Equipment on the right half of an outdoor robot's deck needs a floor. Positions are (x, y) in mm: x from the robot's centreline, y back from the deck's front face.

- It rests on 40 mm wide tubes centred on x = 180 and 501 and on y = 20 and 900. Nothing may overhang the frame at x = 521 or y = 0 and 920.
- A 7 kg battery box has headed feet (neck 8, head 14) at (354, 54) and (454, 54). It locks by sliding 12 forward. An M6 knob enters from below at (404, 154).
- M6 bolts pass at (180, 360) and (180, 600).
- M4 screws pass upward at (216, 260), (216, 310) and x = 261 and 465 with y = 455 and 645.
- M4 threads are needed at x = 284 and 396 with y = 490 and 630, and at (438, 560), (360, 857) and (400, 803).
- A 25 mm grommet sits at (363, 350).
- 30 a year.

This is a flat floor with many holes, so I cut it from 2 mm 6061-T6 by laser. At 30 a year every hole comes from the same file and no tool is needed.

The outline runs from x = 160 to 515 and back to y = 915, just inside the frame's outer faces. In front, only a tongue from x = 300 outward reaches forward to y = 8, under the battery box and onto the front beam. Its inner corner has a 40 mm radius, because a sharp notch there would start a crack.

Each box foot gets a keyhole: a 15 mm hole to drop the head through and an 8.6 mm slot running 12 mm forward. The knob's 6.6 mm hole then stops the box sliding back.

A 2 mm sheet is too thin for a good M4 thread, so 5.4 mm holes take self-clinching nuts. Twelve 4.5 mm holes along the tubes are for blind rivets.

The part in FreeCAD (millimetres):

```python
"""Right deck plate."""

import FreeCAD as App
import Part
from FreeCAD import Vector

SIDES = (-1, 1)  # left, right
CLEAR = {3: 3.4, 4: 4.5, 5: 5.5, 6: 6.6, 8: 9, 10: 11}  # clearance holes, ISO 273 medium
DECK_L = 920
BEAM = 40
BEAM_TO = 521
BEAM_Y = (BEAM / 2, DECK_L - BEAM / 2)
SIDE_BEAM_X = BEAM_TO - BEAM / 2
DECK_RAIL_X = 180
PLATE_T, PLATE_X, PLATE_Y, PLATE_R = 2, (160, 515), (90, 915), 6
TONGUE_X, TONGUE_Y, TONGUE_R = 300, 8, 40
RIVET_X = (340, 470)
RIVET_Y = (230, 480, 680, 860)
RIVET_PLATE_HOLE = 4.5
BAR_Y = (360, 600)
CLINCH_HOLE = 5.4
MOTOR_CLIP_AT = (438, 560)
BOX_X = {-1: -412, 1: 404}
BOX_Y = 104
BOX_FEET, FOOT_NECK, FOOT_HEAD, FOOT_PLAY, KEYHOLE_L = [(-50, -50), (50, -50)], 8, 14, 0.3, 12  # they slide forward into keyholes
KNOB_Y = 50
CASE_X = 363
CASE_Y = 550
CASE_BOLTS = (204, 190)
UNITS = {"router": ((206, 285), (100, 80, 32), [(10, -25), (10, 25)]),
         "converter": ((-203, 415), (58, 64, 30), [(-16, -20), (-16, 20)]),
         "compass": ((-354, 388), (76, 76, 56), [(-20, 0), (20, 0)]),
         "modem": ((-330, 700), (100, 70, 32), [(-35, 0), (35, 0)])}
DRIVER_X = 340
DRIVER_Y = 560
DRIVER_SCREWS = (112, 140)
GROMMET_AT = (363, 350)
GROMMET_HOLE = 25
STOP_AT = {-1: (-445, 330), 1: (380, 830)}  # one stop station at the front left, one at the rear right
STATION_SCREWS = [(-20, 27), (20, -27)]


def grid(pitches):
    return [(i * pitches[0] / 2, j * pitches[1] / 2) for i in SIDES for j in SIDES]


def unit_screws(*names):
    return [(UNITS[n][0][0] + x, UNITS[n][0][1] + y) for n in names for x, y in UNITS[n][2]]


def station_screws(s):
    return [(STOP_AT[s][0] + x, STOP_AT[s][1] + y) for x, y in STATION_SCREWS]


def driver_screws(s):
    return [(s * DRIVER_X + x, DRIVER_Y + y) for x, y in grid(DRIVER_SCREWS)]


def clinch_nuts(s):
    return driver_screws(s) + [(s * MOTOR_CLIP_AT[0], MOTOR_CLIP_AT[1])]


def rivets(s):
    return [(s * x, y) for x in (DECK_RAIL_X, SIDE_BEAM_X) for y in RIVET_Y] + [(s * x, y) for x in RIVET_X for y in BEAM_Y]


CASE_BOLT_AT = [(CASE_X + x, CASE_Y + y) for x, y in grid(CASE_BOLTS)]
s = 1
holes = [(CLEAR[4], unit_screws("router") + CASE_BOLT_AT), (GROMMET_HOLE, [GROMMET_AT])]

corners = [(PLATE_X[0], PLATE_Y[0]), (TONGUE_X, PLATE_Y[0]), (TONGUE_X, TONGUE_Y), (PLATE_X[1], TONGUE_Y), (PLATE_X[1], PLATE_Y[1]), (PLATE_X[0], PLATE_Y[1])]
points = [Vector(s * x, y, 0) for x, y in corners]
outline = Part.Face(Part.makePolygon(points + points[:1]))
plate = outline.extrude(Vector(0, 0, PLATE_T))

inner = Vector(s * TONGUE_X, PLATE_Y[0], PLATE_T / 2)
upright = [e for e in plate.Edges if e.BoundBox.ZLength > PLATE_T / 2]
plate = plate.makeFillet(PLATE_R, [e for e in upright if e.CenterOfMass.distanceToPoint(inner) > 0.01])
plate = plate.makeFillet(TONGUE_R, [e for e in plate.Edges if e.CenterOfMass.distanceToPoint(inner) < 0.01])

feet = [(BOX_X[s] + x, BOX_Y + y + KEYHOLE_L) for x, y in BOX_FEET]
neck = FOOT_NECK + 2 * FOOT_PLAY
cutters = []
for x, y in feet:
    cutters.append(Part.makeBox(neck, KEYHOLE_L, PLATE_T + 2, Vector(x - neck / 2, y - KEYHOLE_L, -1)))
for d, places in [(neck, [(x, y - KEYHOLE_L) for x, y in feet]),
                  (RIVET_PLATE_HOLE, rivets(s)), (CLEAR[6], [(s * DECK_RAIL_X, y) for y in BAR_Y] + [(BOX_X[s], BOX_Y + KNOB_Y)]), (FOOT_HEAD + 1, feet),
                  (CLINCH_HOLE, clinch_nuts(s) + station_screws(s)), *holes]:
    for x, y in places:
        cutters.append(Part.makeCylinder(d / 2, PLATE_T + 2, Vector(x, y, -1)))

result = plate.cut(cutters).removeSplitter()
Part.show(result)
```
